A drone's detachable wing is held by a sprung vertical steel bolt in a rib of the body, and this part closes the bolt's hole from below, guides it and stops it from falling out. Take the bolt's resting shoulder as the datum: above it the bolt is 6 mm in diameter, below it a 5 mm stem hangs down 9.7 mm as the release button, and it rises 4.2 mm when pressed. The rib's hole is 12.3 mm, wide enough for the bolt's 12 mm head, and may be counterbored from below to suit. Nothing may reach lower than 6 mm under the datum. The spring presses with 5 N at rest, and the rib takes most of the wing's pull at the bolt's head; the place is outdoors in dust and rain, and 240 are needed a year.

The spring presses with only 5 N. The wing pulls at the bolt's head some 3.7 mm above the datum, between the rib's guide, which starts 5.6 mm above it, and this bore, so a third to two fifths of the pull reaches the stem. Even 100 N there is only 3.7 N/mm² over the bore's 5 x 5.4 mm, and PA12 bears over 40 N/mm², so the part can be plastic. A small sintered PA12 bush needs no tool, and runs against a metal stem without grease.

The bore is 5.3 mm: the 5 mm stem slides with 0.3 mm of play, while the 6 mm shoulder above can't pass and rests on the top face. The body is 12.1 mm in diameter, which leaves 0.1 mm all round for glue in the rib's hole.

A flange 15 mm wide and 1.2 mm thick sits in the counterbore and sets the height, so the glue doesn't have to. The whole bush is 5.4 mm long, inside the 6 mm allowed. The stem still stands 4.3 mm out of it, enough for the 4.2 mm stroke. A 0.5 mm chamfer on top leads it into the hole.

The part in CadQuery (millimetres):

```python
"""Latch bush. Bonded in the body rib from below, it guides the bolt's stem and keeps bolt and spring captive."""

import cadquery as cq

BOND = 0.2
BOLT_HEAD = (12, 8.8)
BOLT_STEM = (5, 9.7)
BOLT_PLAY = 0.3
LATCH_BUSH = 4.2
LATCH_FLANGE = (15, 1.2)


r, bore, (flange, t) = (BOLT_HEAD[0] + BOLT_PLAY - BOND) / 2, (BOLT_STEM[0] + BOLT_PLAY) / 2, LATCH_FLANGE
bush = (
    cq.Workplane("XZ")
    .polyline([
        (bore, -LATCH_BUSH - t),
        (flange / 2, -LATCH_BUSH - t),
        (flange / 2, -LATCH_BUSH),
        (r, -LATCH_BUSH),
        (r, -0.5),
        (r - 0.5, 0),
        (bore, 0),
    ])
    .close()
    .revolve(360, (0, 0, 0), (0, 1, 0))
)

result = bush
```
